The battery of a freestyle quadcopter rides on this plate, together with an action camera: 410 g, held by 20 mm straps that run fore and aft. In a hard landing they press down with 51 N at the centre.

From the frame centre, X forward and Y left, seven 5 mm posts with M3 threads carry the plate at (71, ±12), (27.3, ±16.8), (−25.5, ±15.7) and (−68, 0). Two upright camera plates at Y ±11.5, of 2.5 mm sheet picked to within 0.05 mm of that thickness, send tabs up through it at X 31.8 to 37.3 and 57.1 to 61.3. It has to drop over all four tabs at once. The flight camera pivots at X 57 below it and tilts up to 45°.

Propellers 127 mm across turn about (±70.9, ±93.7). Screws go in from above. We need 500 a year, for outdoor use.

The longest span between posts is 52.8 mm, and the strap slots weaken it. In 2.5 mm carbon-epoxy sheet the worst slot leaves 13.4 mm of width, and 51 N at the centre gives 24.6 N × 21 mm / (13.4 × 2.5² / 6) = 37 MPa, far below the sheet's 600. Phenolic laminate is used for trial fits only.

Four slots of 20.4 by 3 mm, in two pairs, take the straps. A fork 13.8 mm wide opens the nose from X 60.3, so the tilted camera can look up between the prongs. At the nose the plate is 34.4 mm wide and stays 13 mm outside the propeller discs in plan.

The tab slots are 5.7 and 4.4 mm long and 2.7 mm wide. That leaves 0.1 mm at each end and face of a tab, with lead-ins underneath, where the tabs enter. A closer fit is too tight to drop over four tabs at once: routed edges stray by about 0.05 mm, so with 0.02 mm of play the end of a tab could overlap the end of its slot by 0.05 + 0.05 − 0.02 = 0.08 mm. With 0.03 mm at the faces, the thickest sheet could overlap by 0.05 + 0.025 − 0.03 = 0.045 mm. The 0.1 mm takes up both. The plate is routed upper face up, then turned over for those lead-ins.

CAD program (CadQuery, mm):

```python
"""Top plate."""

import cadquery as cq

PLATE_T = 2.5
CAMERA_T = 2.5
M3_CLEAR = 3.2
LEAD_IN = 0.3  # chamfer where a screw enters the plate
TAB_PLAY = 0.1  # at each end of a tab that a deck lifts off: the router's error on tab and slot
SHEET_PLAY = 0.1  # at each face of a tab
TAB_R = 0.6  # at the roots of a tab; its slot has a lead-in chamfer of this size, which clears it
RELIEF_D = 1  # drilled in the corners of slots, so that square edges seat
RELIEF_IN = 0.3  # its centre, from both walls
MOUTH_DEPTH = TAB_R + RELIEF_IN / 2  # of the taper that makes a slot's lead-in, which runs out inside the slot
CAMERA_BAY = 20.5  # micro camera up to 20 wide, on M2 pivot screws; a narrower one takes washers
NOSE_POST, FRONT_POST, REAR_POST, TAIL_POST = (71, 12), (27.3, 16.8), (-25.5, 15.7), (-68, 0)
CAMERA_Y = (CAMERA_BAY + CAMERA_T) / 2
REAR_TAB = (31.8, 37.3)
FRONT_TAB = (57.1, 61.3)
NOSE_X, NOSE_W, NOSE_R = 76, 34.4, 5
TAIL = [(-65.7, 16.5, 4), (-75.2, 0, 5)]
FORK_X, FORK_W, FORK_R, PRONG_R = 60.3, 13.8, 2.5, 4
TOP_SIDE = [(33, NOSE_W / 2, 5), (27.6, 23.4, 5), (19.3, 17.3, 9), (-18.3, 16.2, 8), (-25.6, 21.9, 5), (-30.5, 19.2, 6)]
STRAP_SLOT_XS, STRAP_SLOT_L, STRAP_SLOT_W = (-42.7, -36.5, 6.3, 12.5), 20.4, 3
TOP_WINDOW = [(-22, 1.9, 1), (-11.8, 1.9, 3), (0.2, 9.8, 1.3), (-1.1, 12.7, 1.3)]


def both_sides(x, y):
    return [(x, y), (x, -y)]


def four_corners(x, y):
    return [(x, y), (x, -y), (-x, -y), (-x, y)]


def other_side(corners):
    return [(x, -y, r) for x, y, r in reversed(corners)]


def whole(half):
    """A left half, front to back, and its right half."""
    return half + other_side([corner for corner in half if corner[1]])


def tab_slot(tab, y, play):
    """Centre, length and width of the slot for a camera plate's tab."""
    return sum(tab) / 2, y, tab[1] - tab[0] + 2 * play, CAMERA_T + 2 * SHEET_PLAY


def slot_reliefs(slots):
    return [(x + dx, y + dy) for x, y, length, width in slots for dx, dy in four_corners(length / 2 - RELIEF_IN, width / 2 - RELIEF_IN)]


def outline(corners):
    shape = cq.Sketch().face(cq.Wire.makePolygon([cq.Vector(x, y, 0) for x, y, _ in corners], close=True))
    for x, y, r in corners:
        shape = shape.vertices(cq.NearestToPointSelector((x, y, 0))).fillet(r).reset()
    return shape


LONG_POSTS = both_sides(*NOSE_POST) + both_sides(*FRONT_POST)
SHORT_POSTS = both_sides(*REAR_POST) + [TAIL_POST]
TOP_SLOTS = [tab_slot(tab, y, TAB_PLAY) for tab in (REAR_TAB, FRONT_TAB) for y in (CAMERA_Y, -CAMERA_Y)]
TOP_OUTLINE = whole([(FORK_X, FORK_W / 2, FORK_R), (NOSE_X, FORK_W / 2, PRONG_R), (NOSE_X, NOSE_W / 2, NOSE_R), *TOP_SIDE, *TAIL])


def slot_mouth(x, y, length, width):
    """A slot's lead-in chamfer, from the face that the tab enters."""
    rim = cq.Sketch().rect(length + 2 * TAB_R, width + 2 * TAB_R).vertices().fillet(TAB_R + RELIEF_IN).reset()
    return cq.Workplane("XY", origin=(x, y, 0)).placeSketch(rim).extrude(MOUTH_DEPTH, taper=45)


plate = (
    cq.Workplane("XY")
    .placeSketch(outline(TOP_OUTLINE))
    .extrude(PLATE_T)
    .pushPoints([(x, 0) for x in STRAP_SLOT_XS])
    .slot2D(STRAP_SLOT_L, STRAP_SLOT_W, 90)
    .cutBlind(PLATE_T)
)

for window in (TOP_WINDOW, other_side(TOP_WINDOW)):
    plate = plate.cut(cq.Workplane("XY").placeSketch(outline(window)).extrude(PLATE_T))

for x, y, length, width in TOP_SLOTS:
    plate = plate.pushPoints([(x, y)]).rect(length, width).cutBlind(PLATE_T)
plate = plate.pushPoints(slot_reliefs(TOP_SLOTS)).circle(RELIEF_D / 2).cutBlind(PLATE_T)
for slot in TOP_SLOTS:
    plate = plate.cut(slot_mouth(*slot))

result = (
    plate.faces(">Z")
    .workplane(origin=(0, 0, PLATE_T))
    .pushPoints(LONG_POSTS + SHORT_POSTS)
    .cskHole(M3_CLEAR, M3_CLEAR + 2 * LEAD_IN, 90)
)
```
